- Turns a selector switch by gloved hand and points to one of eight positions. Heights are from the shaft's front end.
- Shaft: 5 mm square. For 10 mm from its end, one corner is cut off by 1.2 mm along each side; seen from the front, this corner lies 45 degrees clockwise of the pointing direction.
- An M2.5 x 8 screw (head 5 mm across, 2.1 high) holds the knob; at least 6 mm must enter the shaft.
- The dial cover's front lies 5.5 to 7 mm behind the shaft's end, depending on the panel. It has an 11.5 mm hole, through which the shaft must not be reachable.
- Room: 15 mm ahead of the shaft's end, within 55 x 55 mm.
- Loads: 0.6 N m; 50 N push or pull.
- No metal within a finger's reach.
- 100,000 a year.

A gloved hand wants a long bar to push on. The blade is 36.6 mm long, so 0.6 N m takes only 0.6 / 0.0366 = 16 N at each end. It rises 12 mm ahead of the shaft's end, from a 25.5 mm hub. One end has a sunk line to read the position by.

Black ABS takes a good finish from a polished mould. The knob is cored from behind to walls of about 1.5 mm, so thick sections do not leave sink marks on most of the blade. Only its two ends are thicker, up to 3 mm at the foot, where the core is little over 2 mm wide; they may sink slightly. A round 5.5 mm bore for the screw would leave 2.5 mm between it and the core on either side, and the polished flanks could sink there. The bore is therefore a rectangle, 7.6 mm along the blade and 5.5 mm wide. This leaves (10.6 - 7.6) / 2 = 1.5 mm in the middle and, as the core ends on a round, 0.8 to 1 mm at the flanks; with round ends, the bore would leave over 2 mm there.

- The square socket is 9 mm deep and fits closest at its bottom, 5.05 mm wide. Its one cut corner allows a single way on.
- A 10 mm neck round the socket reaches 4.5 mm behind the hub and enters the cover's hole by 2 to 3.5 mm, which hides the shaft with any panel.
- The screw clamps a 1.5 mm web, so 6.5 mm of it enters the shaft. Its head lies 8.4 mm below the crest in a narrow bore.

The model, in CadQuery:

```python
"""Knob. The hub's back is z = 0, the shaft's front end comes to z = SOCKET_TOP, and the knob points to +Y."""

from math import hypot, radians, tan
import cadquery as cq

DRAFT = 0.7
SHOW_DRAFT = 1
PLAY = 0.2
SNUG = 0.05
HUB_D, HUB_H, HUB_EDGE = 25.5, 4.3, 0.8
BLADE_NOSE, BLADE_TAIL, BLADE_H = 16.3, 20.3, 16.5
NOSE_FULL, TAIL_FULL = 0.5, 0.64  # fullness of the arch; 0.55 is an ellipse
BLADE_T, BLADE_END_T, BLADE_EDGE = 8.6, 3.2, 1
POINTER_W, POINTER_DEPTH, POINTER_FROM = 0.5, 0.3, 12
KNOB_HOLE, KNOB_HOLE_L = 5.5, 7.6  # across and along the blade
KNOB_WALL = 1.5
NECK_D = 10
NECK_L = 4.5
SOCKET_TOP = 4.5
KNOB_WEB = 1.5
KNOB_SCREW_HOLE = 2.9
SHAFT_W = 5
SHAFT_KEY = 1.2
SOCKET_W = SHAFT_W + SNUG


def pin(d, z, height, angle=DRAFT):
    """A drafted round that is d across at z."""
    cone = cq.Solid.makeCone(d / 2, d / 2 - abs(height) * tan(radians(angle)), abs(height),
                             cq.Vector(0, 0, z), cq.Vector(0, 0, height))
    return cq.Workplane(obj=cone)


def square_socket(mouth, bottom):
    """A drafted, keyed seat for the shaft, which it fits at the bottom."""
    half = SOCKET_W / 2
    flare = (bottom - mouth) * tan(radians(DRAFT))
    return (
        cq.Workplane("XY", origin=(0, 0, mouth))
        .polyline([(-half, -half), (half, -half), (half, half - SHAFT_KEY), (half - SHAFT_KEY, half), (-half, half)])
        .close()
        .offset2D(flare, "intersection")
        .extrude(bottom - mouth, taper=DRAFT)
    )


def blade_arch(inset):
    """The knob's blade seen from the side."""
    top = BLADE_H - inset
    nose, tail = [
        [(end, 0), (end - end * tan(radians(SHOW_DRAFT)), top * full), (end * full, top), (0, top)]
        for end, full in ((BLADE_NOSE - inset, NOSE_FULL), (inset - BLADE_TAIL, TAIL_FULL))
    ]
    # cleaning joins the two curves into one smooth edge
    arch = cq.Sketch().bezier(nose).bezier(tail[::-1]).close().assemble().clean()
    return cq.Workplane("YZ", origin=(-BLADE_T, 0, 0)).placeSketch(arch).extrude(2 * BLADE_T)


def blade_plan(inset):
    """The knob's blade seen from the front: a lens."""
    height = BLADE_H + BLADE_EDGE
    middle = (BLADE_NOSE - BLADE_TAIL) / 2
    length = BLADE_NOSE + BLADE_TAIL + (-4 * inset if inset else 2 * BLADE_EDGE)

    # each flank is part of a large cone, centred on the far side of the blade
    mid_x, end_x = BLADE_T / 2 - inset, BLADE_END_T / 2 - inset
    center_x = (BLADE_NOSE + BLADE_EDGE) * (BLADE_TAIL + BLADE_EDGE) / (2 * (mid_x - end_x)) - (mid_x + end_x) / 2
    radius = hypot(center_x + mid_x, middle)
    flank = pin(2 * radius, 0, height, SHOW_DRAFT).translate((center_x, middle, 0))

    return (
        cq.Workplane("XY")
        .center(0, middle)
        .rect(2 * BLADE_T, length)
        .extrude(height, taper=SHOW_DRAFT)
        .intersect(flank)
        .intersect(flank.mirror("YZ"))
    )


blade = blade_plan(0).intersect(blade_arch(0))
blade = (
    blade.edges()
    .filter(lambda e: e.Center().z > BLADE_EDGE and abs(e.Center().x) > BLADE_EDGE)
    .fillet(BLADE_EDGE)
)

# the line that the position is read by
pointer_flare = 2 * BLADE_H * tan(radians(DRAFT))
pointer = (
    cq.Workplane("XY", origin=(0, 0, BLADE_H))
    .center(0, POINTER_FROM + BLADE_NOSE / 2)
    .rect(POINTER_W + pointer_flare, BLADE_NOSE + pointer_flare)
    .extrude(-BLADE_H, taper=DRAFT)
    .cut(blade_arch(POINTER_DEPTH))
)

# cored from behind
hollow = (
    blade_plan(KNOB_WALL)
    .intersect(blade_arch(KNOB_WALL + POINTER_DEPTH))
    .union(pin(HUB_D - 2 * KNOB_WALL, 0, HUB_H - KNOB_WALL))
    .cut(pin(NECK_D + 3 * PLAY, BLADE_H, -BLADE_H))
)

# the bore for the screw's head, lengthened so that no thick wall is left between it and the core
screw_bore = (
    cq.Workplane("XY", origin=(0, 0, BLADE_H + PLAY))
    .rect(KNOB_HOLE, KNOB_HOLE_L)
    .extrude(SOCKET_TOP + KNOB_WEB - BLADE_H - PLAY, taper=DRAFT)
)

knob = (
    pin(HUB_D, 0, HUB_H)
    .edges(">Z")
    .fillet(HUB_EDGE)
    .union(blade)
    .cut(pointer)
    .cut(hollow)
    .union(pin(NECK_D, 0, -NECK_L))
    .cut(square_socket(-NECK_L, SOCKET_TOP))
    .cut(screw_bore)
    .cut(cq.Workplane("XY").circle(KNOB_SCREW_HOLE / 2).extrude(BLADE_H, both=True))
)

result = knob
```
